Design the lower cover of a rotary table's gear chamber; it also carries the pinion and the motor. Datum: table axis, underside of the housing; mm.

- Housing: chamber 81 diameter; M4 threads at (40.8, ±24) and (64.8, ±16); 4 mm dowels at (53.3, ±22), 6 proud.
- Table's tail: 30 diameter, ending 5.5 below the datum, with a 22 clear bore. Lip seal 30 × 37 × 4.
- Pinion axis: (40.8, 0). Pinion sleeve: an eccentric, 30 diameter, 13.5 long, centred at (40.8, 0.3), with a locking groove 6.5 below the datum. A 25 mm coupling turns below it on the pinion axis; its clamp screw is 18 down and 8 off that axis toward +y, its head away from the table.
- Motor adapter: 58 square, bore 38.1, both centred on the pinion axis, its top 22 below the datum.
- The unit drops into a fork: bore 84, with a slot 59 wide toward the motor, the corners where they meet rounded to radius 7.
- It holds 8 g of grease, a 1.1 kg motor and 1.3 N m. One per stage, 100 yearly.

The fork sets the outline: a disc of 83.8 that centres in the 84 bore, joined to a 58 square block that passes the slot. I mill both from one piece of 6061-T6, so the seal seat and the pinion bore are cut in one clamping.

The chamber's rim has no room for screws, so all four sit at the motor. The disc is 8 thick to stay flat against the far side. The seal seat is 4 deep; a relief below it gives the table's tail 0.5 of air, and the 23 bore stays wider than the table's.

The 30 bore runs right through for sleeve and coupling. An M4 thread from the block's end reaches the sleeve's groove, and a 6 mm hole lets a key reach the coupling. A spigot 3 long, 38.04 across, centres the adapter. One dowel hole is round and the other a slot. The fixing screws pass through the whole block.

The part in CadQuery (millimetres):

```python
"""Gear case."""

import cadquery as cq

EDGE = 0.5  # edge chamfers and lead-ins
DOWEL = (4, 12)
DOWEL_PLAY = 0.02
DOWEL_LEAD = 0.3
DOWEL_SLOT_RUN, DOWEL_SLOT_OVER = 1, 0.02  # the second slip hole of a pair is milled so much longer and wider, and takes up the error of their pitch
SPIGOT_PLAY = 0.06
MOTOR_PILOT_D = 38.1
HOUSING_W = 58
HOUSING_CORNER = 1
COUPLING_BEAM = 10
CLAMP_OFFSET = 8
MODULE = 0.8
PINION_TEETH = 17
GEAR_TEETH = 85
MOTOR_OFFSET = MODULE * (PINION_TEETH + GEAR_TEETH) / 2
TABLE_BORE = 22
CASE_H = 22
CASE_DISC_D, CASE_DISC_T, CASE_BLEND_R, CASE_RELIEF_D, CASE_RELIEF_H, CASE_SPIGOT = 83.8, 8, 6.5, 32, 6, 3
CASE_BORE = TABLE_BORE + 2 * EDGE
SEAL_D = 37
SEAL_W = 4
PINION_BEARING_W = 5
PINION_SPAN = 9
PINION_UNDER = -21
PINION_STUB_L = 7
SHORT_COUPLING_L = 26
PINION_BEARINGS_AT = PINION_STUB_L + EDGE
ECCENTRIC_D = 30
ECCENTRIC_THROW = 0.3
ECCENTRIC_GROOVE_D = 29
ECCENTRIC_L, ECCENTRIC_RIB_AT = -PINION_UNDER - PINION_BEARINGS_AT, (PINION_SPAN + PINION_BEARING_W) / 2
KEY_HOLE_D = 6
CASE_SCREWS, CASE_DOWELS = [(0, -24), (24, -16), (24, 16), (0, 24)], [(12.5, -22), (12.5, 22)]  # from the motor's axis
CLEARANCE = {2.5: 2.9, 3: 3.4, 4: 4.5, 5: 5.5, 6: 6.6}
REAM_STOCK, REAM_ROOM = 0.2, 1  # a reamed hole is drilled so much smaller and deeper

R_COUPLING_AT = PINION_UNDER + PINION_STUB_L - SHORT_COUPLING_L
UPPER_KEY = R_COUPLING_AT + SHORT_COUPLING_L / 2 + (SHORT_COUPLING_L + COUPLING_BEAM) / 4


def by_motor(x=0, y=0, z=0):
    return cq.Workplane("XY", origin=(MOTOR_OFFSET + x, y, z))


def case_block(height):
    return by_motor().rect(HOUSING_W, HOUSING_W).extrude(-height).edges("|Z").chamfer(HOUSING_CORNER)


def side_hole(d, y, z, depth):
    """A hole from the motor's far side towards its axis."""
    return cq.Workplane("YZ", origin=(MOTOR_OFFSET + HOUSING_W / 2, y, z)).circle(d / 2).extrude(-depth)


def make_gear_case():
    """Closes the gear chamber, which is filled for life with 8 g of NLGI 2 grease, and holds the eccentric."""
    spigot_d = MOTOR_PILOT_D - SPIGOT_PLAY
    case = (
        cq.Workplane("XY")
        .circle(CASE_DISC_D / 2)
        .extrude(-CASE_DISC_T)
        .union(case_block(CASE_DISC_T))
        .edges("|Z")
        .edges(cq.selectors.BoxSelector((1, -HOUSING_W, -CASE_DISC_T), (MOTOR_OFFSET, HOUSING_W, 0)))
        .fillet(CASE_BLEND_R)
        .union(case_block(CASE_H))
        .faces("<Z or >Z")
        .edges()
        .chamfer(EDGE)
    )
    case = case.union(by_motor(z=-CASE_H).circle(spigot_d / 2).extrude(-CASE_SPIGOT))
    for d, depth in ((SEAL_D, SEAL_W), (CASE_RELIEF_D, CASE_RELIEF_H), (CASE_BORE, CASE_DISC_T)):
        case = case.cut(cq.Workplane("XY").circle(d / 2).extrude(-depth))
    case = case.cut(by_motor(y=ECCENTRIC_THROW).circle(ECCENTRIC_D / 2).extrude(-CASE_H - CASE_SPIGOT))
    case = case.faces("<Z").edges().chamfer(EDGE)
    case = case.edges(cq.selectors.NearestToPointSelector((0, 0, 0))).chamfer(EDGE)

    # through screws
    case = case.cut(by_motor().pushPoints(CASE_SCREWS).circle(CLEARANCE[4] / 2).extrude(-CASE_H))

    # dowels: the first hole locates, and the second, a slot, clocks
    dowel_d, dowel_depth = DOWEL[0] + DOWEL_PLAY, DOWEL[1] / 2 + EDGE
    slot_w = dowel_d + DOWEL_SLOT_OVER
    first, second = CASE_DOWELS
    case = (
        case.cut(by_motor().pushPoints(CASE_DOWELS).circle((dowel_d - REAM_STOCK) / 2).extrude(-dowel_depth - REAM_ROOM))
        .cut(by_motor(*first).circle(dowel_d / 2).extrude(-dowel_depth))
        .cut(by_motor(*second).slot2D(DOWEL_SLOT_RUN + slot_w, slot_w, 90).extrude(-dowel_depth))
        .edges(cq.selectors.BoxSelector((MOTOR_OFFSET + 9, -25, -0.1), (MOTOR_OFFSET + 16, 25, 0.1)))
        .chamfer(DOWEL_LEAD)
    )

    # lock of the eccentric
    case = case.cut(side_hole(4, ECCENTRIC_THROW, ECCENTRIC_RIB_AT - ECCENTRIC_L, (HOUSING_W - ECCENTRIC_GROOVE_D) / 2))

    # key to the coupling
    return case.cut(side_hole(KEY_HOLE_D, CLAMP_OFFSET, UPPER_KEY, HOUSING_W / 2 - CLAMP_OFFSET))


result = make_gear_case()
```
